- Job: hold a lift motor beside a gear housing at an adjustable belt distance, and keep the pinion's bearing in its bore.
- Datum: the pinion axis on the housing's side face; x points toward the motor.
- Housing: four M5 threads at x = ±17, y = ±26 mm; a 40 mm bearing lies flush with the face, its shaft passing outward.
- Motor: axis at x = 76.2 mm, on the housing's side of the part, shaft outward. It has an 80 mm square flange, a 70 mm pilot 3 mm high, and M5 threads on a 90 mm circle. It weighs 2 kg.
- Belt adjustment: 3 mm in all.
- Large pulley: 75 mm across, its inner side 7.5 mm from the face; its 28 mm hub runs on in to the bearing. Small pulley: 33 mm across, 5.5 mm from the face.
- Another belt runs 42 mm below the axis.
- Belt pull 265 N at peak, plus tension.
- Quantity: 400 yearly.

The large pulley runs over the plate, 7.5 mm from the housing's face, so the plate has to be thin. Laser-cut S235, 4 mm thick, leaves 3.5 mm to it and still takes the whole 3 mm motor pilot. The small pulley turns over the pilot opening, clear of the plate.

The housing screws lie 31 mm from the pinion axis, under the large pulley, with only 3.5 mm of height. An M5 cap head is 5 mm high and would rub. I countersink the four holes to 11.2 mm and keep the heads flush.

A 34 mm hole clears the large pulley's 28 mm hub on the pinion shaft by 3 mm and overlaps the 40 mm bearing by 3 mm all round. The plate is therefore the bearing's retainer as well.

The pilot opening and the four 5.5 mm motor holes are stretched by 3 mm along the belt for tension. Beside the pilot the plate is under 5 mm wide, but there the motor's own flange is screwed to it and stiffens it. The plate is 80 mm high, like the motor, and passes 2 mm above the belt below.

The part in OpenSCAD (millimetres):

```openscad
// Lift motor plate.
// Carries the lift motor and shuts the pinion's main bearing in.

$fn = 192;
eps = 0.01;

LIFT_PLATE = 4;
SLOT = 5;
PITCH = 5;
LIFT_BELT = [48, 18, 65];
LIFT_MOTOR_PILOT = 70;
LIFT_MOTOR_PCD = 90;
LIFT_PLATE_SCREWS = [34, 52];
CLEAR_M5 = 5.5;
COUNTERSINK = 11.2;  // for M5

function pitch_r(teeth) = teeth * PITCH / (2 * PI);

// Distance between the pulleys of a belt.
function centres(belt, steps = 30) =
    let (r1 = pitch_r(belt[0]), r2 = pitch_r(belt[1]), length = belt[2] * PITCH)
    steps == 0 ? length / 4 :
    let (c = centres(belt, steps - 1), a = asin((r1 - r2) / c))
    (length - PI * (r1 + r2) - 2 * a * PI / 180 * (r1 - r2)) / (2 * cos(a));

module grid(w, h) {
    for (i = [-1, 1], j = [-1, 1])
        translate([i * w / 2, j * h / 2]) children();
}

module motor_holes() {
    for (angle = [45 : 90 : 315])
        translate(LIFT_MOTOR_PCD / 2 * [cos(angle), sin(angle)]) children();
}

module slot(separation, d) {
    hull()
        for (i = [-1, 1])
            translate([i * separation / 2, 0]) circle(d = d);
}

module countersunk_hole(d, head) {
    depth = (head - d) / 2;  // 90 degree countersink
    translate([0, 0, -eps])
        cylinder(d = d, h = LIFT_PLATE + 2 * eps);
    translate([0, 0, LIFT_PLATE - depth])
        cylinder(r1 = d / 2, r2 = head / 2 + eps, h = depth + eps);
}

module lift_motor_plate() {
    x = centres(LIFT_BELT);
    difference() {
        linear_extrude(LIFT_PLATE)
            difference() {
                translate([-28, -40])
                    offset(r = 5) offset(delta = -5)
                        square([x + 40 + 28, 80]);
                circle(d = 34);
                translate([x, 0]) {
                    slot(SLOT - 2, LIFT_MOTOR_PILOT + 0.3);
                    motor_holes() slot(SLOT - 2, CLEAR_M5);
                }
            }
        grid(LIFT_PLATE_SCREWS[0], LIFT_PLATE_SCREWS[1])
            countersunk_hole(CLEAR_M5, COUNTERSINK);
    }
}

lift_motor_plate();
```
